- Connects a safety rod to the collar that it hangs from. A clamp grips the rod whenever the arm is parked.
- Datum: the collar's axis. The collar is steel, 40 mm outside and 30 bore, and may be opened on its side to take this part.
- Safety rod: 20 mm hardened shafting, at right angles to the collar. Its end is 100 mm from the datum, with an M12 thread 24 deep in its soft core.
- At the bottom of the stroke this end may dip into a 24 mm hole, so everything near it must pass through.
- Load: 5.8 kN in use and 10 kN at most, pushing or pulling.
- The rod's length must be adjustable by a few millimetres, then locked.
- 50 a year.

The thread is the weak point. M12 has a stress area of about 84 mm², so 10 kN gives 120 MPa, and mild steel is enough. S235 also welds well, which suits the joint to the collar.

The plain part is 20 mm bright bar, the same as the rod. It needs no turning on its outside and passes the 24 mm hole. It starts 17 mm from the datum, 3 mm deep in the collar's wall, where it is welded.

At 88 mm it steps down to M12, which runs to 120. That puts 20 mm of thread into the rod and leaves 12 mm bare between shoulder and rod. A thin locknut, 6 high, sits there with 6 mm free above it. The rod's thread is 24 deep, so the rod can be screwed up by 4 mm before the stem reaches the thread's end, and down by 4 mm with 16 mm still engaged. The nut is 18 across flats and also passes the hole. Zinc plating follows the welding.

The model, in FreeCAD:

```python
"""Lock rod stem."""

import FreeCAD as App
import Part
from FreeCAD import Vector


def steps(start, *runs):
    """A turned face as (diameter, from, to), from its start and a (diameter, end) for each run."""
    ends = [start, *(end for _, end in runs)]
    return [(d, ends[k], end) for k, (d, end) in enumerate(runs)]


EDGE = 0.5  # lead-in on turned edges
LOCK_ROD_D = 20
LOCK_ROD_AT = 100
COLLAR_SOCKET = 17
STEM_THREAD = 12
STEM_OUT = steps(COLLAR_SOCKET, (LOCK_ROD_D, LOCK_ROD_AT - 12), (STEM_THREAD, LOCK_ROD_AT + 20))


def flank(runs, side=1, edge=EDGE):
    """(radius, z) along a turned face, outside (1) or inside (-1), with its proud corners chamfered."""
    points = []
    for k, (d, z0, z1) in enumerate(runs):
        r = d / 2
        low, high = (edge if not 0 <= j < len(runs) else max(0, min(edge, round(side * (d - runs[j][0]) / 4, 1))) for j in (k - 1, k + 1))
        points += [(r - side * low, z0), (r, z0 + low)] if low else [(r, z0)]
        points += [(r, z1 - high), (r - side * high, z1)] if high else [(r, z1)]
    return points


def half_section(points):
    corners = [Vector(r, 0, z) for r, z in points]
    return Part.Face(Part.makePolygon(corners + corners[:1]))


def turned(outside, inside=None, edge=EDGE):
    bore = flank(inside, -1, edge) if inside else [(0, outside[0][1]), (0, outside[-1][2])]
    return half_section(flank(outside, 1, edge) + bore[::-1])


result = turned(STEM_OUT).revolve(Vector(0, 0, 0), Vector(0, 0, 1), 360)
Part.show(result)
```
